- The still half of a shear that cuts grape stalks up to 15 mm thick.
- Datum: the shear's 10 mm pivot pin, x out along the jaws.
- Below lie a jaw and a pivot spacer, both 5.8 mm high. M5 screws come through at (29, −16) and (62, −13).
- Above, a blade swings through 40°. Springs press it down with 500 N. Its hub is 34 mm across, and closed, its edge lies at y = −4.
- The rubber that holds the stalk has its face at y = 0.
- A stop pin of 8 mm stands 30 mm behind the pivot.
- Cutting force: up to 630 N at x = 38.
- Juice, daily washing.
- Two a year.

A shear cuts cleanly only while its halves touch. If the moving blade could drop off an edge, it would catch on the way back. So the piece has a round land, 40 mm across, about the pivot. The 34 mm hub rides on it at every angle, and 6 mm remain to the stop pin.

From the land a finger runs out over the jaw to x = 74. Its cutting edge lies at y = −2, so the closed blade passes it by 2 mm, and the rubber stands clear of it.

Stainless 420 hardens and resists juice, which 304 and plain tool steel don't both offer. The outline is laser-cut, 3.8 mm thick when finished. Inside corners get 2 mm radii, since sharp ones would crack in the quench. After hardening, both faces, the 10 mm bore and the edge are ground.

CAD program (CadQuery, mm):

```python
"""Counter blade. The pivot's axis stands at x = 166, y = 0, and the underside lies at z = 0."""

import math
import cadquery as cq

CLEAR = {2.5: 2.9, 3: 3.4, 4: 4.5, 5: 5.5, 6: 6.6, 8: 9, 10: 11}  # clearance holes of metric screws
TOOL_PIVOT = 166
JAW_L = 74
BLADE_T = 3.8
PIVOT_D = 10
PAD_PROUD = 2
JAW_SCREWS = [(195, -16), (228, -13)]

JAW_FROM = TOOL_PIVOT + 20
JAW_TO = TOOL_PIVOT + JAW_L
LAND_R = JAW_FROM - TOOL_PIVOT
FINGER = [(JAW_FROM, -27), (JAW_TO, -20), (JAW_TO, -6), (JAW_TO - 3, -PAD_PROUD)]


def in_nook(edge):
    """The sharp inside corners along Z, at which a piece would crack in the quench."""
    centre = edge.Center()
    return abs(math.hypot(centre.x - TOOL_PIVOT, centre.y) - LAND_R) < 0.01


# the land on which the blade rides at every angle
land = (
    cq.Workplane("XY", origin=(TOOL_PIVOT, 0, 0))
    .transformed(rotate=(0, 0, -45))  # keeps the cylinder's seam inside the blade
    .circle(LAND_R)
    .extrude(BLADE_T)
)

counter_blade_blank = (
    cq.Workplane("XY")
    .polyline([(TOOL_PIVOT, -18), *FINGER, (TOOL_PIVOT, -PAD_PROUD)])
    .close()
    .extrude(BLADE_T)
    .union(land)
    .edges("|Z")
    .filter(in_nook)
    .fillet(2)
    .faces(">Z")
    .workplane(origin=(0, 0, 0))
    .pushPoints(JAW_SCREWS)
    .hole(CLEAR[5])
)

result = (
    counter_blade_blank.faces(">Z")
    .workplane(origin=(0, 0, 0))
    .pushPoints([(TOOL_PIVOT, 0)])
    .hole(PIVOT_D)
)
```
